Design the first wheel of a servo's reduction gear, driven by a 9-tooth motor pinion of module 0.3, 20° and profile shift +0.4 on 9.2 mm centres, for a ratio of about 5.7. It must carry 0.06 N·m at stall into an 11-tooth pinion of module 0.3, shift +0.42, on the same axis, whose teeth are turned down to 3.6 mm at the lower end. The pinion's lower face is 0.35 mm above the deck. The pair slides in sideways through a slot that is 16.6 mm wide and reaches 1.5 mm above the deck, and another wheel turns 1.6 mm above the deck. It runs in grease at about 5,300 rpm. The shop's finest gear cutter is module 0.3.

Fifty-one teeth give 5.67 and, with a +0.2 shift, a tip circle of 16.02 mm, which passes the 16.6 mm slot. The shift is a little less than a tight mesh at 9.2 mm would need. That leaves some extra backlash, which the later reductions make hard to feel at the output.

The disc is 0.9 mm thick. It then ends 1.25 mm above the deck, 0.25 mm under the slot's roof and 0.35 mm under the next wheel. The tooth force is only about 8 N, so the thin face is enough.

A round press fit this short would be a poor way to carry torque. I broach the centre to the form of the pinion's turned-down teeth, 0.01 mm tight, so the teeth themselves drive. A countersink on the upper face guides the pinion in. The wheel is turned and hobbed from 16MnCr5, then hardened for wear.

The part in CadQuery (millimetres):

```python
"""Wheel 1. Its lower face is z = 0, which lies 0.35 mm above the deck."""

from math import acos, cos, degrees, pi, radians, sin, tan
import cadquery as cq

EDGE = 0.15
FIT = 0.05
# Gears are (module, teeth, shift)
WHEEL_1 = (0.3, 51, 0.2)  # with more backlash than the slow stages; 62 teeth of module 0.25 are finer than the finest hob
PINION_1 = (0.3, 11, 0.42)
PRESSURE_ANGLE, BACKLASH = 20, 0.012
WHEEL_1_T = 0.9
SMALL_STUB_D = 3.6
SMALL_PILOT_D = 3.1
STUB_PRESS = 0.01


def polar(r, angle):
    return r * cos(radians(angle)), r * sin(radians(angle))


def tip_d(gear):
    module, count, shift = gear
    return module * (count + 2 + 2 * shift)


def root_d(gear):
    module, count, shift = gear
    return module * (count - 2.5 + 2 * shift)


def base_d(gear):
    module, count, _ = gear
    return module * count * cos(radians(PRESSURE_ANGLE))


def half_tooth(gear, d):
    """Half the angle of an involute tooth on the circle d."""
    module, count, shift = gear
    pressure, roll = radians(PRESSURE_ANGLE), acos(min(base_d(gear) / d, 1))
    thickness = module * (pi / 2 + 2 * shift * tan(pressure)) - BACKLASH
    return degrees(thickness / (module * count) + tan(pressure) - pressure - tan(roll) + roll)


def teeth(gear):
    """The outline of a spur gear, with a tooth on +x."""
    root, tip, count = root_d(gear), tip_d(gear), gear[1]
    pitch = 360 / count
    flank = [(d / 2, half_tooth(gear, d)) for d in (root, (2 * root + tip) / 3, tip)]
    outline = cq.Workplane("XY").moveTo(*polar(root / 2, -flank[0][1]))
    for k in range(count):
        rising, falling = ([polar(r, k * pitch + side * a) for r, a in flank] for side in (-1, 1))
        outline = (
            outline.threePointArc(rising[1], rising[2])
            .lineTo(*falling[2])
            .threePointArc(falling[1], falling[0])
        )
        if k < count - 1:
            outline = outline.lineTo(*polar(root / 2, (k + 1) * pitch - flank[0][1]))
    return outline.close()


def socket_points(pinion, pilot_d, stub_d):
    """The broached hole that grips a pinion's turned-down teeth."""
    points = []
    count = pinion[1]
    for k in range(count):
        for side, d in ((-1, pilot_d), (-1, stub_d), (0, stub_d), (1, stub_d), (1, pilot_d)):
            points.append(polar((d - STUB_PRESS) / 2, k * 360 / count + side * half_tooth(pinion, d)))
    return points


def countersink(pilot_d, stub_d, mouth):
    """The cone that opens the toothed hole at the height mouth."""
    depth = (stub_d - pilot_d) / 2 + EDGE + FIT
    return cq.Workplane(
        obj=cq.Solid.makeCone(pilot_d / 2 - EDGE, stub_d / 2 + FIT, depth, pnt=cq.Vector(0, 0, mouth - depth))
    )


hole = cq.Workplane("XY").polyline(socket_points(PINION_1, SMALL_PILOT_D, SMALL_STUB_D)).close().extrude(2 * WHEEL_1_T)

result = (
    teeth(WHEEL_1)
    .extrude(WHEEL_1_T)
    .cut(hole)
    .cut(countersink(SMALL_PILOT_D, SMALL_STUB_D, WHEEL_1_T))
)
```
